- Houses a frameless electric motor between a planetary reducer and an end plate, in the wheel drive of a cleaning robot.
- Datum: the reducer's end face, 84 mm across, with a 40 mm register 3 deep and four M4 threads on a 48 mm circle.
- Shaft: runs at 3,500 rpm in two 10 × 19 × 5 bearings. The first lies from 3 to 8 mm and belongs in this part; the second sits in the end plate.
- Stator: 70 mm outside, core from 18 to 28, end turns 66 mm across and 5 longer each way. The gap to the rotor is only 0.6 mm.
- End plate: meets this part at 42, with a 70 mm spigot 2 long and four M4 clearance holes on a 77 mm circle.
- Torque 2.1 N m at most. Splash water outside, heat from the windings inside.
- Needed: 800 a year.

A 0.6 mm air gap settles the process. Stator bore and bearing seat are turned in one chucking, so they share an axis; a housing built up from tube and plate would have to be bored afterwards anyway. Aluminium takes the winding heat to the outside.

The body is 84 across, like the reducer, and 42 long. A 2.5 mm spigot enters the reducer's register. The bore is 70.04 for the stator, which is bonded in: 2.1 N m is only 60 N at its rim. Below the core the bore narrows to 68. That gives the stator a shoulder and still clears the end turns by 1 mm all round.

The 8 mm floor holds the first bearing and four 4.5 mm holes for the screws to the reducer, which go in from inside before the stator. The wall is 7 mm thick because M4 threads for the end plate run in it; they leave about 1.5 mm on either side. The outside stays bare; how it stands the splash water is to be tested.

CAD program (build123d, mm):

```python
"""Motor housing."""

import math
from build123d import *

DRIVE_D = 84
MOTOR_L = 42
MOTOR_WALL = 8
STATOR_Z = 18
MOTOR_PCD = 48
CAP_PCD = 77
SMALL_BEARINGS = (3, 40)
QUARTERS = (45, 135, 225, 315)
MOTOR_OUTSIDE = [(DRIVE_D / 2 - 0.5, MOTOR_L), (DRIVE_D / 2, MOTOR_L - 0.5), (DRIVE_D / 2, 0.5), (DRIVE_D / 2 - 0.5, 0), (19.98, 0), (19.98, -2), (19.5, -2.5)]
MOTOR_INSIDE = [(35.5, MOTOR_L), (35.02, MOTOR_L - 0.5), (35.02, STATOR_Z), (34, STATOR_Z), (34, MOTOR_WALL), (9.9, MOTOR_WALL), (9.5, MOTOR_WALL - 0.4), (9.5, SMALL_BEARINGS[0]), (8, SMALL_BEARINGS[0]), (8, -2.5)]


def polar(radius, degrees):
    return radius * math.cos(math.radians(degrees)), radius * math.sin(math.radians(degrees))


def round_off(before, corner, after, radius):
    """Start, middle and end of the arc that rounds a corner."""
    if not radius:
        return [corner]
    a, b = (before - corner).normalized(), (after - corner).normalized()
    half = math.acos(a.dot(b)) / 2
    return [corner + a * (radius / math.tan(half)), corner + (a + b).normalized() * (radius / math.sin(half) - radius), corner + b * (radius / math.tan(half))]


def outline(corners):
    """A closed outline through corners (x, y) or (x, y, radius)."""
    points = [Vector(*c[:2]) for c in corners]
    arcs = [round_off(points[k - 1], points[k], points[(k + 1) % len(points)], sum(c[2:])) for k, c in enumerate(corners)]
    with BuildSketch() as sketch:
        with BuildLine():
            for before, arc in zip(arcs[-1:] + arcs, arcs):
                if (arc[0] - before[-1]).length > 1e-6:
                    Line(before[-1], arc[0])
                if len(arc) > 1:
                    ThreePointArc(*arc)
        make_face()
    face = sketch.face()
    return face if face.normal_at().Z > 0 else -face


def turned(outside, inside=None):
    """A round piece about z, from its outer and inner outlines."""
    inside = inside or [(0, outside[0][1]), (0, outside[-1][1])]
    if inside[0][0] == 0 and inside[0][1] != outside[0][1]:
        inside = [(0, outside[0][1])] + inside
    with BuildPart() as piece:
        with BuildSketch(Plane.XZ):
            add(outline(outside + inside[::-1]))
        revolve(axis=Axis.Z)
    return piece.part


def circle_of(diameter, angles, z=0.0):
    return [(*polar(diameter / 2, a), z) for a in angles]


with BuildPart() as housing:
    add(turned(MOTOR_OUTSIDE, MOTOR_INSIDE))
    with Locations(*circle_of(MOTOR_PCD, QUARTERS, MOTOR_WALL)):
        Hole(2.25, MOTOR_WALL + 1)
    with Locations(*circle_of(CAP_PCD, QUARTERS, MOTOR_L)):
        Hole(2, 10)
        Hole(3.3 / 2, 14)

result = housing.part
```
